Sun on a camera housing heats the camera, and rain on its glass spoils the picture; this part shades both on an outdoor robot. The housing's top is a half cylinder of 58 mm radius about its axis, from x −163 to the glass at x 159, with M4 threads along the crown at x −110 and 90. A spacer sleeve 10 mm long stands on each thread, and a rubber strip 10 mm thick runs along the housing 52° down either side of the crown. On its left side a round hub, 64 mm across, joins it on the axis, at x 0, to a head that turns about an upright axis 155 mm away, also at x 0, and nothing may reach further than 290 mm from that axis. 200 are needed a year.

A shade works best with air under it, so the hood follows the housing at 68 mm radius, 10 mm off its top. It is 1.5 mm aluminium 5052-H32, laser-cut and rolled to a single radius, which needs no tool at this volume. Two 4.5 mm holes in the crown take M4 screws, which clamp it on the sleeves; the rubber strips steady its sides.

It reaches from x −170 to 190, so its front edge drips 31 mm ahead of the glass. The cheeks are cut back on a slant, to x 156 at the axis. The rear outer corner passes 281 mm from the head's axis, inside the limit.

The two long edges differ. The outer one comes down to 12 mm above the axis, against low sun. The one toward the head stops at 35 mm, 3 mm above the hub. Powder coating follows once the edges are broken.

CAD program (CadQuery, mm):

```python
"""Camera hood."""

import math

import cadquery as cq

HOOD_R, HOOD_T, HOOD_FROM, HOOD_TO, HOOD_CHEEK, HOOD_OUTER, HOOD_INNER = 68, 1.5, -170, 190, 156, 10, 31
HOOD_SCREW_X = (-110, 90)
CLEAR = {3: 3.4, 4: 4.5, 5: 5.5, 6: 6.6, 8: 9}

HOOD_ARCS = {1: (HOOD_OUTER, 180 - HOOD_INNER), -1: (HOOD_INNER, 180 - HOOD_OUTER)}  # the edge toward the head stands higher, over the hub
side = -1


def on_arc(angle):
    """The point of the hood's circle at an angle."""
    return HOOD_R * math.cos(math.radians(angle)), HOOD_R * math.sin(math.radians(angle))


# the front slants from the cheek at the axis to the full length at the crown
visor = (
    cq.Workplane("XZ")
    .polyline([
        (HOOD_FROM - 10, -HOOD_R),
        (2 * HOOD_CHEEK - HOOD_TO, -HOOD_R),
        (2 * HOOD_TO - HOOD_CHEEK, 2 * HOOD_R),
        (HOOD_FROM - 10, 2 * HOOD_R),
    ])
    .close()
    .extrude(2 * HOOD_R, both=True)
)


def half(start, end):
    """The sheet between two angles, thickened outward from the hood's radius."""
    sector = (
        cq.Workplane("YZ", origin=(HOOD_FROM, 0, 0))
        .lineTo(*on_arc(start))
        .threePointArc(on_arc((start + end) / 2), on_arc(end))
        .close()
        .extrude(HOOD_TO - HOOD_FROM + 10)
    )
    skin = sector.intersect(visor).faces("%CYLINDER").val()
    return cq.Workplane(obj=skin.thicken(HOOD_T))


start, end = HOOD_ARCS[side]
screws = (
    cq.Workplane("XY", origin=(0, 0, HOOD_R + 3))
    .pushPoints([(x, 0) for x in HOOD_SCREW_X])
    .circle(CLEAR[4] / 2)
    .extrude(-5)
)

result = half(start, 90).union(half(90, end)).cut(screws)
```
